This is the bottom of a box-shaped indoor robot body; we need one a year. Measure from its centre, x lengthwise and y across.

The end walls' outer faces are 572 mm apart, the side walls' 316 mm. All walls are 3 mm aluminium, with tabs 36 mm long that reach 3 mm below your top face. Side walls have them at x = −220, 0 and 220. So do two inner walls, centred on y = ±102.5. End walls have them at y = ±50.

Two battery trays, 71 × 159 mm, are welded on at x = ±206 and carry 3.2 kg each. Four M4 posts stand at (±157, ±88). A rectifier shedding 3 W is held by an M5 screw at (−262, 0).

Four motors lie across above x = −147 to 147 and give off up to 100 W. Their cooling air must enter here without a fan; it leaves through about 2,000 mm² elsewhere.

The trays and walls are welded on, so the plate is aluminium too: 5052-H32, 3 mm thick, which brings the tabs flush with the underside. It is laser-cut flat, so every opening comes from the same cut and no bend is needed.

The outer walls' tabs drop into open notches along the edges, 36.4 mm long and 3 mm deep. The inner walls' tabs get closed slots of 36.4 × 3.4 mm. That 0.4 mm of play lets the walls go in by hand yet holds them for welding.

Air enters through 15 slots of 60 × 5 mm at 20 mm pitch, from x = −140 to 140. They lie under all four motors and stop short of the trays. Together they open about 4,400 mm², twice the outlet, so the floor doesn't throttle the flow. The 15 mm webs between them keep the plate stiff.

The post holes are 4.5 mm and the rectifier's is 5.5 mm. Solid plate round the rectifier carries its heat away.

The part in build123d (millimetres):

```python
"""Floor."""

from build123d import *

PLATE = 3
BOX_L = 572
BOX_W = 316
BAY_W = 202  # between the inner walls
SLOT_PLAY = 0.4  # of a tab in its laser-cut opening
TAB_L = 36
LONG_TABS = (-220, 0, 220)  # tabs of the long walls in the floor
END_TABS = (-50, 50)  # tabs of the end walls in the floor
INLETS, INLET_PITCH, INLET_L, VENT_W = 15, 20, 60, 5  # air comes in through the floor, under the motors
CLEAR = {3: 3.4, 4: 4.5, 5: 5.5, 8: 8.4}  # clearance holes
POST_X = 157
POST_Y = 88
RECTIFIER_X = -262
PAIR = (-1, 1)

with BuildPart() as floor:
    with BuildSketch():
        Rectangle(BOX_L, BOX_W)
        with Locations(*[(x, s * BOX_W / 2) for x in LONG_TABS for s in PAIR]):
            Rectangle(TAB_L + SLOT_PLAY, 2 * PLATE, mode=Mode.SUBTRACT)
        with Locations(*[(s * BOX_L / 2, y) for y in END_TABS for s in PAIR]):
            Rectangle(2 * PLATE, TAB_L + SLOT_PLAY, mode=Mode.SUBTRACT)
        with Locations(*[(x, s * (BAY_W + PLATE) / 2) for x in LONG_TABS for s in PAIR]):
            Rectangle(TAB_L + SLOT_PLAY, PLATE + SLOT_PLAY, mode=Mode.SUBTRACT)
        with GridLocations(2 * POST_X, 2 * POST_Y, 2, 2):
            Circle(CLEAR[4] / 2, mode=Mode.SUBTRACT)
        with Locations((RECTIFIER_X, 0)):
            Circle(CLEAR[5] / 2, mode=Mode.SUBTRACT)
        with GridLocations(INLET_PITCH, 1, INLETS, 1):
            SlotOverall(INLET_L, VENT_W, rotation=90, mode=Mode.SUBTRACT)
    extrude(amount=PLATE)

result = floor.part
```
